A robot's forearm has a removable shell whose top and bottom walls end 1.25 mm short of a flat face on the forearm's root, and dust must not enter through these two gaps. Seen on that face, with the forearm's axis as origin, each gap runs from y = −42 to 52; the wall's inner side is 55 mm from the axis, its outer side 59.5 mm at the middle, falling to 58.6 mm at y = 52. The shell is pushed lightly against the face when it is fitted, the joint does not move afterwards, and 600 seals are needed a year.

Foam suits a gap between a casting's wall and a machined face, because it closes with little force. A 2 mm sheet squeezed to 1.25 mm gives up three eighths of its thickness and evens out small errors of the wall's end.

The strip is a plain rectangle, 94 × 6 mm, cut by laser and stuck to the root's face. Its length is that of the gap, from −42 to 52 mm.

It lies from 52.5 to 58.5 mm above the axis. The outer edge thus stays just inside the wall even where the draft brings the outside down to 58.6 mm, and does not stick out. The inner edge reaches 2.5 mm past the wall, where there is room to spare. The same strip serves top and bottom.

The part in build123d (millimetres):

```python
"""Root seal."""

import math
from functools import cache
from build123d import *

FOAM = 2
GAP_HALF = 42
LAP = 52
ROOT_SEAL = (52.5, 58.5)  # from and to what distance from the forearm's axis a foam strip closes each wall of the shell against the root


def sin(angle):
    return math.sin(math.radians(angle))


def tan(angle):
    return math.tan(math.radians(angle))


def rect(u0, v0, u1, v1, r=0):
    return [(u1, v0, r), (u1, v1, r), (u0, v1, r), (u0, v0, r)]


def centred(u, v, wide, high, r=0):
    return rect(u - wide / 2, v - high / 2, u + wide / 2, v + high / 2, r)


def legs(outline):
    """For each corner: its point, radius, the ways to both neighbours, and half the angle between them."""
    for before, (u, v, r), after in zip(outline[-1:] + outline[:-1], outline, outline[1:] + outline[:1]):
        point = Vector(u, v)
        back, on = (Vector(*before[:2]) - point).normalized(), (Vector(*after[:2]) - point).normalized()
        yield point, r, back, on, back.get_angle(on) / 2


def arcs(outline):
    """Start, middle and end of each corner's fillet."""
    return [(p + back * (r / tan(half)), p + (back + on).normalized() * (r / sin(half) - r), p + on * (r / tan(half))) for p, r, back, on, half in legs(outline)]


def sketch(outline, hand=1):
    fillets = arcs([(u, hand * v, r) for u, v, r in outline[::hand]])
    with BuildSketch() as shape:
        with BuildLine():
            for (start, middle, end), following in zip(fillets, fillets[1:] + fillets[:1]):
                if (end - start).length > 1e-6:
                    ThreePointArc(start, middle, end)
                if (following[0] - end).length > 1e-6:
                    Line(end, following[0])
        make_face()
    return shape.sketch


@cache
def make_root_seal():
    """Closed-cell foam, stuck on the root where a wall of the shell ends.
    It is drawn about its own middle, with x along the gap; on the root's face this middle lies at y = 5, 55.5 mm above or below the forearm's axis."""
    return flat_plate(centred(0, 0, GAP_HALF + LAP, ROOT_SEAL[1] - ROOT_SEAL[0]), FOAM)


def flat_plate(outline, thick, rounds=(), windows=()):
    """A laser-cut plate; rounds are (diameter, spots)."""
    with BuildPart() as plate:
        with BuildSketch():
            add(sketch(outline))
            for window in windows:
                add(sketch(window), mode=Mode.SUBTRACT)
            for d, spots in rounds:
                with Locations(spots):
                    Circle(d / 2, mode=Mode.SUBTRACT)
        extrude(amount=thick)
    return plate.part


result = make_root_seal()
```
